When both latches of a drone's battery are pressed, a plunger must push the battery back by 4 mm and then stop by itself. At home it presses on the battery's flat front face with 55 N. Measured forward from that face, its well has a 9.6 mm bore down to a floor at 25 mm; the floor is 2.5 mm thick and has a 4.4 mm hole. The spring is chosen: 9 mm outside, 6.6 mm inside, 29 mm free length, 4.25 N/mm, seated on the floor. A battery pushed in too hard may go 0.5 mm past home, and must then meet something solid, not a crushed spring. Dry use, a few thousand strokes; 100 pieces a year.

The spring gives 55 N when compressed by 13 mm, to 16 mm. The floor lies 25 mm from the battery, so the head must be 9 mm long. After the 4 mm stroke the force is still 9 × 4.25 = 38 N.

The head is 9.2 mm across and slides in the bore with 0.4 mm of play. Behind it a 5.5 mm core keeps the spring straight. The core ends 24.5 mm from the tip, so it meets the floor after 0.5 mm of overtravel.

From there a 4 mm stem passes through the floor. A groove of 3.2 mm diameter, 31.5 mm from the tip, takes a standard clip, which reaches the floor's far side after 4 mm and ends the stroke. The whole piece is 33.7 mm long and round throughout, so it is turned from 6061 bar: the slender stem first, while the full bar still backs it.

CAD program (build123d, mm):

```python
"""Ejector. Holds the battery against the latches; when they are pressed, it moves it past their barbs and opens the signal contacts."""

from build123d import *

EJECTOR_STROKE = 4


def shape(points, radius=0.0, plane=Plane.XY):
    """A polygon with rounded corners."""
    area = sum(a[0] * b[1] - a[1] * b[0] for a, b in zip(points, points[1:] + points[:1]))
    with BuildSketch(plane) as sketch:
        Polygon(*(points if area > 0 else points[::-1]), align=None)
        if radius:
            fillet(sketch.vertices(), radius)
    return sketch.sketch


def turned(outline):
    """The half section (radius, height) of a turned piece."""
    return shape(outline, plane=Plane.XZ)


EJECTOR_D = 9.2
EJECTOR_HEAD_L = 9
EJECTOR_SPRING_L = 16
EJECTOR_STEM_D, EJECTOR_SPARE, EJECTOR_CLIP_D, EJECTOR_CLIP_T, WELL_FLOOR_T = 4, 0.5, 3.2, 0.6, 2.5  # E-clip DIN 6799 3.2
WELL_FLOOR = EJECTOR_HEAD_L + EJECTOR_SPRING_L
EJECTOR_CLIP = WELL_FLOOR + WELL_FLOOR_T + EJECTOR_STROKE
EJECTOR_OUTLINE = [(0, 0), (EJECTOR_D / 2 - 0.6, 0), (EJECTOR_D / 2, 0.6), (EJECTOR_D / 2, EJECTOR_HEAD_L), (2.75, EJECTOR_HEAD_L), (2.75, WELL_FLOOR - EJECTOR_SPARE),
                   (EJECTOR_STEM_D / 2, WELL_FLOOR - EJECTOR_SPARE), (EJECTOR_STEM_D / 2, EJECTOR_CLIP - 0.05), (EJECTOR_CLIP_D / 2, EJECTOR_CLIP - 0.05),
                   (EJECTOR_CLIP_D / 2, EJECTOR_CLIP + EJECTOR_CLIP_T), (EJECTOR_STEM_D / 2, EJECTOR_CLIP + EJECTOR_CLIP_T), (EJECTOR_STEM_D / 2, EJECTOR_CLIP + 1.8),
                   (EJECTOR_STEM_D / 2 - 0.4, EJECTOR_CLIP + 2.2), (0, EJECTOR_CLIP + 2.2)]

with BuildPart() as ejector:
    revolve(turned(EJECTOR_OUTLINE), Axis.Z)

result = ejector.part
```
